Two of these go in each robot, 2,000 a year. Each sets the play of a taper roller bearing at the elbow and then has to stay put.

Take the bearing's face as zero and measure outward. The shaft has an M60 × 1.5 thread there. At 29 it steps down to 50 mm, and the next bearing or spacer stands against that step. The nut may move inward during setting but must never touch that next part. The push from the bearing is about 5 kN.

Space is short, so the shaft seals run on the nut itself. Both are made for 70 mm: one lies from 1 to 9 and, on one side of the robot only, another from 14.8 to 24.8. The outer end is all a fitter can reach, with a key. The joint swings slowly, in grease.

Nut and seal sleeve are combined here, so the outside is a plain 70 mm cylinder where the lips run, with no flats or side slots to cut them. Chamfers of 1 mm at both ends let the seals slide on.

It is 28 long. That carries both seals and leaves 1 mm before the shaft's step, so the nut never bears on the next part. The key therefore has to grip the end face, in two slots 9 wide and 2.5 deep, which a 3 mm cutter mills outward from the bore. Their floor lies at 25.5, just beyond the second seal's edge at 24.8.

Both seals are pushed on over this end, though. One pass of a wide cutter right across would be quicker, but the slots would then break through the outside, and their edges could cut the lips, which would sag up to 0.3 mm into a gap 9 wide. So the slots stop 33 mm from the axis, short of the end's chamfer, and the cylinder is whole up to that chamfer, at 27.

That leaves the key's tongues 3 mm between the shaft's thread and the slots' ends. With friction of 0.15, setting against 5 kN takes about 50 N m, or 800 N on each tongue. The slots' flanks then bear about 200 MPa, which 42CrMo4 takes easily.

Between thread and outside there are 5 mm. The 5 kN push gives about 5 MPa in that ring, so strength is no issue. 42CrMo4 is chosen for a surface that the lips wear less than mild steel. The thread runs the full length, which keeps the nut square to the bearing, and thread locker holds the setting.

The model, in CadQuery:

```python
"""Setting nut."""

import cadquery as cq

ELBOW_COLLAR = 166
ROCKER_COLLAR = 195
TAKE_UP = 1  # left for setting the play of a pair of taper roller bearings

NUT_L = ROCKER_COLLAR - ELBOW_COLLAR - TAKE_UP

part = (
    cq.Workplane("XY")
    .circle(35)
    .circle(30)
    .extrude(NUT_L)
    .edges(cq.selectors.RadiusNthSelector(-1))
    .chamfer(1)
)

# two seals run on it, and are pushed on over its end: the slots for its key stop short of the outside
slots = (
    cq.Workplane("XY", origin=(0, 0, NUT_L))
    .rect(66, 9)
    .extrude(-2.5)
    .edges("|Z")
    .fillet(1.5)
)

result = part.cut(slots)
```
